The piston rod of a robot's counterbalance needs an end piece that pulls on a pin. Take the pin's axis as datum.

The rod is 36 mm thick and ends in an M30x2 male thread 36 mm long; its shoulder comes to rest 85 mm from the pin's axis. A bronze bush is pressed into the piece: 40 mm inside, 50.05 mm outside, 50 mm long. The piece swings between two ears 62 mm apart, and the room round the pin has a radius of 58 mm, open toward the rod.

The pull varies between 23 and 44.5 kN with each robot move, always in tension. Oil mist and flux dust are about. We make 100 a year.

The piece is loaded in one line, so a flat eye with a threaded shank is enough. At 100 a year I cut it by flame from 50 mm S355 plate instead of paying for a forging die. The plate's thickness suits the bush and leaves 6 mm to each ear.

The eye has a 40 mm radius round a 50 mm bore. Its two sides carry 44,500 / (2 x 15 x 50) = 30 MPa on average, which leaves room for the stress peak at the bore under a varying load.

The shank narrows to 56 mm. Its end is cut 2 mm long and faced at 85 mm, so the rod's shoulder seats squarely. The thread is 40 mm deep, 4 more than the rod's, so the shoulder always closes first. At the thread the section still has 2,090 mm²: 21 MPa. The bore gets a 1 mm lead-in on one side for the bush.

The part in FreeCAD (millimetres):

```python
"""Rod eye."""

import math
import FreeCAD as App
import Part
from FreeCAD import Vector

LEAD_IN = 1
ROD_THREAD = (30, 2, 36)
EYE_SHANK = 85
ROD_EYE = (40, 50, 50)
UP = Vector(0, 0, 1)


def polar(r, angle, at=(0, 0), z=0):
    return Vector(at[0] + r * math.cos(math.radians(angle)), at[1] + r * math.sin(math.radians(angle)), z)


def bore(at, out, d, depth, lead):
    """A hole whose mouth is at `at` and looks toward `out`."""
    hole = Part.makeCylinder(d / 2, depth, at, -out)
    return hole.fuse(Part.makeCone(d / 2 + lead, d / 2, lead, at, -out))


def tap_drill(d, pitch):
    return round(d - pitch + 0.01, 1)


def tapped(at, out, d, depth, pitch):
    """A blind thread, drilled two pitches deeper."""
    core = Part.makeCylinder(tap_drill(d, pitch) / 2, depth + 2 * pitch, at, -out)
    return core.fuse(Part.makeCylinder(d / 2, depth, at, -out))


def eye_outline(r, end, half, z):
    """The outline of an eye at height z, with its shank faced at x = end."""
    corner = 6
    x, y = end + 4, half - corner
    # the sides are tangent to the eye and to the shank's corners
    side = math.degrees(math.atan2(y, x) - math.acos((r - corner) / math.hypot(x, y)))
    # the facing cuts the corners short
    faced = math.degrees(math.acos((end - x) / corner))
    middle = (side + faced) / 2

    eye_low, eye_high = polar(r, -side, z=z), polar(r, side, z=z)
    high = [polar(corner, a, (x, y), z) for a in (side, middle, faced)]
    low = [polar(corner, -a, (x, -y), z) for a in (faced, middle, side)]
    return Part.Wire([
        Part.Arc(eye_low, polar(r, 0, z=z), eye_high).toShape(),
        Part.LineSegment(eye_high, high[0]).toShape(),
        Part.Arc(*high).toShape(),
        Part.LineSegment(high[2], low[0]).toShape(),
        Part.Arc(*low).toShape(),
        Part.LineSegment(low[2], eye_low).toShape(),
    ])


def eye(sizes, end, half):
    r, width, hole = sizes
    body = Part.Face(eye_outline(r, end, half, -width / 2)).extrude(UP * width)
    return body.cut(bore(Vector(0, 0, width / 2), UP, hole, width, LEAD_IN))


part = eye(ROD_EYE, -EYE_SHANK, 28)
part = part.cut(tapped(Vector(-EYE_SHANK, 0, 0), Vector(-1, 0, 0), ROD_THREAD[0], ROD_THREAD[2] + 4, ROD_THREAD[1]))

result = part.removeSplitter()
Part.show(result)
```
